Datum: pivot axis; y runs to the latch.

- Swings an air cylinder clear of a tube for loading, then holds it while it presses. 100 a year.
- Pivot: bronze bush, 38 mm seat, 42 mm shoulder above.
- Cylinder at y 195: 45 mm spigot, four M10 on a 72 mm square. It pushes the arm up with 3.0 kN.
- Latch post: 40 mm wide, front face at y 366, notch 27 mm deep and 14.5 mm high. A stop screw ends at x +8.
- Latch pin: 6 mm, at y 379; it moves out 1.5 mm when the machine is hot.
- Switch plunger at x +1, facing the arm's end; it may be pressed only in the last 5 mm of closing, which runs toward +x.
- 10 mm stop pin at (0, -32). Cable bracket: M4 at (-24, 60) and (-24, 90).

Held at the pivot and under the notch's roof, the arm is a beam with 3.0 kN near its middle. The moment is 275 N m. I make it 100 mm wide there, of which 55 mm remain beside the spigot hole. In 12 mm plate that gives 208 MPa; 10 mm would give 300. S355, which yields at 355, is laser cut, then bored for bush and spigot.

The sides taper to 72 mm at the ends, where the moment is small. A 28 mm wide tongue enters the notch with 1.5 mm left behind it and bears on the stop screw at x +8. Its leading corner is cut back 6 x 4.5 mm, so the switch is pressed only as the arm closes.

The latch pin drops into a slot 10 mm long and 6.5 mm wide: close sideways, free lengthwise for the hot movement. A second pair of bracket holes mirrors the first.

CAD program (CadQuery, mm):

```python
"""Arm."""

import cadquery as cq

CLEAR = {3: 3.4, 4: 4.5, 5: 5.5, 6: 6.6, 8: 9, 10: 11, 16: 17.5}


def corners(a, b, x=0, y=0):
    return [(x + i * a, y + j * b) for j in (-1, 1) for i in (-1, 1)]


REACH = 195
ARM_T = 12
ARM_MID = 50
ARM_END = 36
ARM_SHOULDER = 363
BUSH_SEAT = 38
STOP_R = 32
PIN_D = 10
POST = 40
POST_Y = 191
NOTCH_IN = 27
PLUNGER_Y = 184
LATCH_STOP_X = 15
TIP_GAP = 1.5
TIP_RAMP = (6, 4.5)
BRACKET_AT = (-24, 75)
BRACKET_SCREW = 15
CYLINDER_BOLTS = corners(36, 36)
NOSE_D = 45
PLUNGER_SLOT = (10, 6.5)


tail, tip, stop = -6, REACH + POST_Y - POST / 2 + NOTCH_IN - TIP_GAP, LATCH_STOP_X - 7
middle = (tail + ARM_SHOULDER) / 2

arm = (
    cq.Workplane("XY")
    .moveTo(-ARM_END, tail)
    .threePointArc((0, tail - ARM_END), (ARM_END, tail))
    .threePointArc((ARM_MID, middle), (ARM_END, ARM_SHOULDER))
    .lineTo(stop, ARM_SHOULDER)
    .lineTo(stop, tip - TIP_RAMP[1])
    .lineTo(stop - TIP_RAMP[0], tip)
    .lineTo(-POST / 2, tip)
    .lineTo(-POST / 2, ARM_SHOULDER)
    .lineTo(-ARM_END, ARM_SHOULDER)
    .threePointArc((-ARM_MID, middle), (-ARM_END, tail))
    .close()
    .extrude(ARM_T)
    .edges("|Z")
    .filter(lambda e: e.Center().y > REACH)
    .fillet(2)
)

arm = (
    arm.faces(">Z")
    .workplane(origin=(0, 0, ARM_T))
    .pushPoints([(0, 0)])
    .hole(BUSH_SEAT)
    .pushPoints([(0, REACH)])
    .hole(NOSE_D)
    .pushPoints([(x, REACH + y) for x, y in CYLINDER_BOLTS])
    .hole(CLEAR[10])
    .pushPoints(corners(BRACKET_AT[0], BRACKET_SCREW, 0, BRACKET_AT[1]))
    .hole(CLEAR[4])
    .pushPoints([(0, -STOP_R)])
    .hole(PIN_D)
    .pushPoints([(0, REACH + PLUNGER_Y + 0.75)])  # the hot melt plate moves post and plunger 1.5 mm outward
    .slot2D(*PLUNGER_SLOT, angle=90)
    .cutThruAll()
)

result = arm
```
